To set how far the cutter of a gear shaper rolls at each stroke, the operator swaps a pair of gears behind a door. This is the driver for the fastest feed. It turns a mating gear of module 2 with 30 teeth three times as fast, on shafts 120 mm apart. Its seat is a 31.96 mm shaft end with a 10 mm key, and holds a stack 41 mm long, in which two gears of the set must sometimes fit side by side; a spacer fills what is left. The housing leaves a radius of 100 mm round the shaft. The tooth load is about 500 N at 22 rev/min, with a little oil. Forty are needed a year.

Three times 30 teeth is 90, and at module 2 the centres come out at 2 × (90 + 30)/2 = 120 mm. The outside diameter is 184 mm, 8 mm inside the housing.

Two gears have to share a 41 mm stack, so each is 20 mm wide and a thin shim goes between them. At that width 500 N makes about 500/(20 × 2 × 0.44) = 28 N/mm² at the tooth root. C45 carries this without hardening, and at 22 rev/min wear is slow.

I leave the gear a plain disc, with no hub and no recess. It can then be put on either way round, and the blank is turned in few cuts. The bore is 32 mm with a broached keyway, so the gear slides on by hand.

The teeth are hobbed and thinned by 0.1 mm for backlash.

The model, in CadQuery:

```python
"""Change gear 90."""

import math
import cadquery as cq


def polar(r, degrees):
    return r * math.cos(math.radians(degrees)), r * math.sin(math.radians(degrees))


KEYS = {32: (10, 8, 36, 5, 3.3)}  # DIN 6885: width, height, length, depth in shaft, depth in hub
PRESSURE = math.radians(20)
BACKLASH = 0.05
CHANGE_MODULE, CHANGE_BORE, CHANGE_W = 2, 32, 20


def keyed_bore(d, length):
    width, *_, depth = KEYS[d]
    keyway = cq.Workplane("XY").box(d / 2 + depth, width, length, centered=(False, True, False))
    return cq.Workplane("XY").circle(d / 2).extrude(length).union(keyway)


def half_tooth(m, teeth, radius, pressure=PRESSURE):
    """Half the angle, in radians, that an involute tooth takes at a radius."""
    base = m * teeth / 2 * math.cos(pressure)
    roll = math.acos(min(base / radius, 1))
    return (math.pi / 2 - BACKLASH) / teeth + math.tan(pressure) - pressure - math.tan(roll) + roll


def toothed(teeth, flank):
    """A gear's section with a tooth on +x; flank is three (radius, half angle) from root to tip."""
    section = cq.Workplane("XY")
    for k in range(teeth):
        mid = 2 * math.pi * k / teeth
        rise, fall = ([polar(r, math.degrees(mid + side * a)) for r, a in flank] for side in (-1, 1))
        section = section.lineTo(*rise[0]) if k else section.moveTo(*rise[0])
        section = (
            section.threePointArc(rise[1], rise[2])
            .threePointArc(polar(flank[-1][0], math.degrees(mid)), fall[2])
            .threePointArc(fall[1], fall[0])
        )
    return section.close()


def spur(m, teeth, length):
    pitch = m * teeth / 2
    radii = [pitch - 1.25 * m, pitch, pitch + m]
    return toothed(teeth, [(r, half_tooth(m, teeth, r)) for r in radii]).extrude(length)


def change_gear(teeth):
    return spur(CHANGE_MODULE, teeth, CHANGE_W).cut(keyed_bore(CHANGE_BORE, CHANGE_W))


result = change_gear(90)
```
